This is the pressure tube of a small air cylinder. Datum: the bore's axis and the rear end face, z = 0.

- A 20 mm piston with a polyurethane seal runs 90 mm; the caps' joint faces are 103.5 mm apart.
- Each cap enters with a 19.95 mm spigot. Its O-ring seals on the barrel's end, in a groove from 20.1 to 22.6 mm diameter.
- Two M7 x 0.75 hollow screws enter each end at (-11, 11) and (11, -11), 15 mm deep, plain for the first 4 mm. M4 screws pass through both pairs.
- Two 5 mm guide rods move at (±12.37, ±12.37), same signs. M5 screw tips enter 2.75 mm from the rear at (±11, ±11), same signs.
- T-slots for switches on three sides: 6 mm mouth, 7.2 mm inside, 6 mm deep. The fourth side, -y, is that of the caps' air ports and stays plain.
- Outside at most 40 x 40 mm. Proof pressure 15 bar.
- 1,500 a year, with other lengths to follow.

Everything that runs the full length is one hollow extrusion in 6063-T6: outline, slots, bore, screw channels and guide passages. Other strokes are then only other saw cuts.

The bore needs 2 mm of wall behind a 6 mm slot, so the section is 20 + 2 x 8 = 36 mm square. Beside a screw hole 1.86 mm is left: 1.5 x 10/1.86 = 8.1 MPa at 15 bar.

Each guide passage is an oblong 6.2 mm wide. It clears the 5 mm rod by 0.6 mm a side and also takes the mounting screw's tip, which lies 1.9 mm nearer the axis. An oblong this long can't be drilled.

The ends are faced for the O-rings. Screw holes are 7.4 mm for 5 mm, then tapped to 16.5 mm, so the thread starts away from the sealing face. The bore is honed for the seal and anodised. Its front lead-in is 0.6 mm long, as the piston enters there.

The part in build123d (millimetres):

```python
"""Barrel."""

import math
from build123d import *

BORE = 20
STROKE = 90
SIDE = 36
CORNER_R = 5
BODY_L = 38 + STROKE
CAP_T = 12.25
BARREL_L = BODY_L - 2 * CAP_T
BREAK = 0.2  # chamfer of outlines; the screw holes' mouths have half of it
TAN_LEAD = math.tan(math.radians(30))  # slope of the bore's lead-ins
DRILL_POINT = 140
M7_FINE = (7, 0.75, 6.25, 7.4)
SLOT_MOUTH = 6
SLOT_W = 7.2
SLOT_DEPTH = 6
SLOT_LIP = 1.8
SLOT_R = 0.5
MOUNT_PITCH = 22
FALLING = [(-MOUNT_PITCH / 2, MOUNT_PITCH / 2), (MOUNT_PITCH / 2, -MOUNT_PITCH / 2)]  # the cap screws' diagonal
RISING = [(-x, y) for x, y in FALLING]  # the guide rods' diagonal
SCREW_CHANNEL_D = 5  # as extruded; both ends are drilled to place
BARREL_CBORE_DEPTH, BARREL_TAP_DEPTH, BARREL_DRILL_DEPTH = 5, 16.5, 19
GUIDE_SPAN = 35
GUIDE_PASSAGE_W = 6.2  # an oblong that clears the guide rod and, at the rear, the tip of a mounting screw
PASSAGE_OFFSET = GUIDE_SPAN / 2 - math.hypot(*RISING[0])
PASSAGE_R = (GUIDE_SPAN - PASSAGE_OFFSET) / 2
FRONT_BORE_LEAD, REAR_BORE_LEAD = 0.6, 0.3  # in the barrel; the piston goes in from the front
HANGING = (Align.CENTER, Align.CENTER, Align.MAX)


def point_length(d):
    """Length of a drill's point."""
    return d / 2 / math.tan(math.radians(DRILL_POINT / 2))


def section():
    """The outline, which the caps share: a rounded square with three switch slots and a plain port side."""
    under_lip = SLOT_LIP + (SLOT_W - SLOT_MOUTH) / 2
    flank = [(1, SLOT_MOUTH / 2), (-SLOT_LIP, SLOT_MOUTH / 2), (-under_lip, SLOT_W / 2), (-SLOT_DEPTH, SLOT_W / 2)]
    with BuildSketch() as outline:
        Rectangle(SIDE, SIDE)
        with PolarLocations(SIDE / 2, 3, start_angle=0, angular_range=270):
            Polygon(*flank, *[(x, -y) for x, y in reversed(flank)], align=None, mode=Mode.SUBTRACT)
        fillet(outline.vertices().filter_by(lambda v: min(abs(v.X), abs(v.Y)) < SLOT_W), SLOT_R)
        fillet(outline.vertices().filter_by(lambda v: min(abs(v.X), abs(v.Y)) > SLOT_W), CORNER_R)
    return outline.sketch


def half_section(points):
    """The sketch of a round piece from its (radius, height) corners."""
    with BuildSketch(Plane.XZ) as half:
        with BuildLine():
            Polyline(*points, close=True)
        make_face()
    return half.sketch


def stepped_hole(*steps, mouth=BREAK, pointed=False):
    """What a hole of (diameter, depth) steps takes out below z = 0, with a chamfered mouth and, if pointed, the drill's cone."""
    points, top = [(0, 0)], 0
    if mouth:
        points, top = [(0, 0), (steps[0][0] / 2 + mouth, 0)], mouth
    for d, depth in steps:
        points += [(d / 2, -top), (d / 2, -depth)]
        top = depth
    points.append((0, -top - (point_length(steps[-1][0]) if pointed else 0)))
    with BuildPart() as hole:
        revolve(half_section(points), Axis.Z)
    return hole.part


def profile_slice(length):
    """A length of the profile with both outlines chamfered."""
    with BuildPart() as piece:
        extrude(section(), length)
        ends = piece.edges().group_by(Axis.Z)
        chamfer(ends[0] + ends[-1], BREAK)
    return piece.part


with BuildPart() as barrel:
    add(profile_slice(BARREL_L))
    with Locations((0, 0, BARREL_L)):
        Hole(BORE / 2)
        with Locations(*FALLING):
            Hole(SCREW_CHANNEL_D / 2)
    with BuildSketch():
        with PolarLocations(PASSAGE_R, 2, start_angle=45):
            SlotCenterToCenter(PASSAGE_OFFSET, GUIDE_PASSAGE_W)
    extrude(amount=BARREL_L, mode=Mode.SUBTRACT)
    for end, screws, lead in ((Plane.XY.offset(BARREL_L), FALLING, FRONT_BORE_LEAD), (Plane.XY.rotated((0, 180, 0)), RISING, REAR_BORE_LEAD)):
        with Locations(end):
            Cone(BORE / 2, BORE / 2 + lead * TAN_LEAD, lead, align=HANGING, mode=Mode.SUBTRACT)
            with Locations(*screws):
                add(stepped_hole((M7_FINE[3], BARREL_CBORE_DEPTH), (M7_FINE[0], BARREL_TAP_DEPTH), (M7_FINE[2], BARREL_DRILL_DEPTH), mouth=BREAK / 2), mode=Mode.SUBTRACT)

result = barrel.part
```
